- Housing of a two-finger gripper. Datum: z 0 on the robot's tool flange, fingers down, opening along x.
- A bracket holds it between ears 54.1 mm apart, with M4 screws at z -54 and -65 on both sides. Its web ends at z -34; wires come down the axis.
- Actuator inside: 28 × 28 × 51 mm, z -115 to -64, with M3 threads in its back at z -72 and -102.
- Finger links turn on 4 mm pins at (±19, -127) and (±7, -145), and swing outward to 76° from vertical. They fill y -13.85 to 13.85.
- Each pin carries up to 320 N, shared with a 4 mm front cover whose inner face is at y -14.
- The cover has M3 screws at (±18, -44).
- Indoor dust; 500 a year.

The upper half has to enclose an actuator, and the lower half must let links swing out on both sides. So the body is a box above z -111 and only a back plate below. I mill it from a block of 6061-T6, pocketed from the front, and tumble and anodise it.

The pocket is 32 mm wide, which gives the actuator 2 mm at each side. That leaves 11 mm walls, deep enough for the bracket's M4 threads. The top is 11 mm thick too, with a 12.5 mm hole for the wires and two M3 threads for the cover in the front edge.

The back plate is 4 mm thick and its inner face lies at y 14, so the links pass with 0.15 mm. The pins are pressed into it. Each brings half of 320 N: 160 / (4 × 4) = 10 MPa in the hole. Round the pins the plate ends in a 62 mm disc, which leaves 4 mm of metal outside the lower ones.

The part in OpenSCAD (millimetres):

```openscad
// Hand body.

$fn = 96;
eps = 0.01;

CLEAR = 3.4; // for M3
TIGHT = -0.02;
RUN_OUT = 3; // a blind thread goes this far past its screw
EAR_Z = -56;
HAND_W = 54;
HAND_T = 36;
HAND_TOP = -38;
HEAD_R = 31;
HEAD_Z = -121;
HAND_COVER = 4;
HAND_SCREW = [18, -44];
LINK_ROOM_Z = -111;
EAR_SCREW_Z = [EAR_Z + 2, EAR_Z - 9];
OUTER_PIVOT = [19, -127];
INNER_PIVOT = [7, -145];
ACTUATOR_SCREW_Z = [-72, -102];
SIDES = [1, -1];

HAND_ROOM = HAND_T / 2 - HAND_COVER; // half the depth inside

// A hole that goes down from the origin. A thread is a hole of its major diameter.
module hole(diameter, depth) {
    translate([0, 0, -depth])
        cylinder(d = diameter, h = depth + eps);
}

// A clearance hole for an ISO 10642 screw.
module countersink(size, clear, depth) {
    mouth = 1.12 * size;
    translate([0, 0, size / 2 - mouth])
        cylinder(r1 = size / 2, r2 = mouth + 1, h = mouth + 1 - size / 2);
    hole(clear, depth);
}

// An XZ profile that goes from y towards -y.
module extrude_front(y, depth) {
    translate([0, y, 0])
        rotate([90, 0, 0])
            linear_extrude(depth)
                children();
}

module hand_pocket() {
    offset(r = -2) offset(delta = 2)
        offset(r = 6) offset(delta = -6)
            polygon([
                [16, HAND_TOP - 11], [16, LINK_ROOM_Z],
                [40, LINK_ROOM_Z], [40, HEAD_Z - 40],
                [-40, HEAD_Z - 40], [-40, LINK_ROOM_Z],
                [-16, LINK_ROOM_Z], [-16, HAND_TOP - 11]
            ]);
}

module hand_outline() {
    offset(r = -9) offset(delta = 9) {
        offset(r = 9) offset(delta = -9)
            translate([-HAND_W / 2, HEAD_Z])
                square([HAND_W, HAND_TOP - HEAD_Z]);
        translate([0, HEAD_Z])
            circle(HEAD_R, $fn = 192);
    }
}

difference() {
    extrude_front(HAND_T / 2, HAND_T - HAND_COVER)
        hand_outline();

    extrude_front(HAND_ROOM, HAND_T)
        hand_pocket();

    for (side = SIDES) {
        translate([side * HAND_SCREW[0], -HAND_ROOM, HAND_SCREW[1]])
            rotate([90, 0, 0])
                hole(3, 6 + RUN_OUT);

        for (p = [OUTER_PIVOT, INNER_PIVOT])
            translate([side * p[0], HAND_ROOM, p[1]])
                rotate([90, 0, 0])
                    hole(4 + TIGHT, HAND_COVER + eps);

        for (z = EAR_SCREW_Z)
            translate([side * HAND_W / 2, 0, z])
                rotate([0, side * 90, 0])
                    hole(4, 14);
    }

    for (z = ACTUATOR_SCREW_Z)
        translate([0, HAND_T / 2, z])
            rotate([-90, 0, 0])
                countersink(3, CLEAR, HAND_COVER + eps);

    // cable way
    translate([0, 0, HAND_TOP])
        hole(12.5, 12);
}
```
